One sliding bar in each charging column, 1,000 a year, locks the front door at three heights when it drops and frees it when it rises by 22.6 mm. With heights from the ground and depths from the cabinet's front face, it slides on three fixed necks, 8 across and 3.6 long, 19 deep at 420, 1,160 and 1,560; a 6 mm pin moves it, on a crank of radius 16 whose axis lies 27 deep at 998 and which swings from 45 degrees below level to 45 above, toward the door, with at most 3 N m. The door has three eyes, 4 thick, with undersides at 300, 920 and 1,620 and windows 7 wide from 8 to 19 in front of the face, and its gasket has to be squeezed by 2.5 as the bar drops.

Three hooks have to move together and pull the door in. Cut by laser from one flat 3 mm sheet of 304, bar, hooks and slots need no joint or bend. The bar is 30 wide and 1,365 long.

Each hook points down through its eye's window. Its inner face slopes by 4 over a height of 10, which covers the gasket's 2.5 and catches a door that still stands a little open. Raised, the hook's tip clears the eye by 6.6.

The three upright slots are 8.2 wide and just long enough for the travel, so they also stop the bar. The crank's pin moves 4.7 in depth as it swings, so its slot is 6.2 wide and 12.2 long.

The crank pushes with at most 3,000 / 11.3 = 265 N. Shared by three hooks on the slope, that is 265 / 3 x 10 / 4 = 221 N each without friction, and 221 x 18 / 50 = 80 N/mm² at a hook's root.

The model, in CadQuery:

```python
"""Lock bar."""

from math import radians, sin
import cadquery as cq

THICK = 3
PIN_D = 6
DOOR_LOCK_Z = 998
DOOR_LOCK_Y = 27
CRANK = 16
CRANK_DROP = CRANK * sin(radians(45))
LOCK_BAR_X, LOCK_BAR_Y = 300, (4, 34)
KEEPER_Z, GUIDE_Z, GUIDE_Y = (300, 920, 1620), (420, 1160, 1560), 19


def side(x):
    """Sketch in y and z, extrude to the right."""
    return cq.Workplane("YZ", origin=(x, 0, 0))


def corner(y, z):
    """The edge through the thickness at this corner."""
    return cq.selectors.NearestToPointSelector((LOCK_BAR_X + THICK / 2, y, z))


travel = 2 * CRANK_DROP
near = LOCK_BAR_Y[0]
bottom, top = KEEPER_Z[0] - 10, KEEPER_Z[-1] + 35

hook = (
    side(LOCK_BAR_X)
    .polyline([(near, 6), (near, 22), (-18, 22), (-18, -12), (-12, -12), (-8, -2), (-8, 6)])
    .close()
    .extrude(THICK)
    .edges(corner(-18, 22)).fillet(6)
    .edges(corner(-18, -12)).fillet(2)
    .edges(corner(-12, -12)).fillet(2)
    .edges(corner(-8, 6)).fillet(1.5)
)

bar = (
    side(LOCK_BAR_X)
    .moveTo(sum(LOCK_BAR_Y) / 2, (bottom + top) / 2)
    .rect(LOCK_BAR_Y[1] - LOCK_BAR_Y[0], top - bottom)
    .extrude(THICK)
    .pushPoints([(GUIDE_Y, z - travel / 2) for z in GUIDE_Z])
    .slot2D(travel - 0.2 + 8.2, 8.2, 90)
    .cutBlind(THICK)
    .pushPoints([(DOOR_LOCK_Y - (CRANK + CRANK_DROP) / 2, DOOR_LOCK_Z - CRANK_DROP)])
    .slot2D(6 + PIN_D + 0.2, PIN_D + 0.2)
    .cutBlind(THICK)
)
for z in KEEPER_Z:
    bar = bar.union(hook.translate((0, 0, z)))

result = bar
```
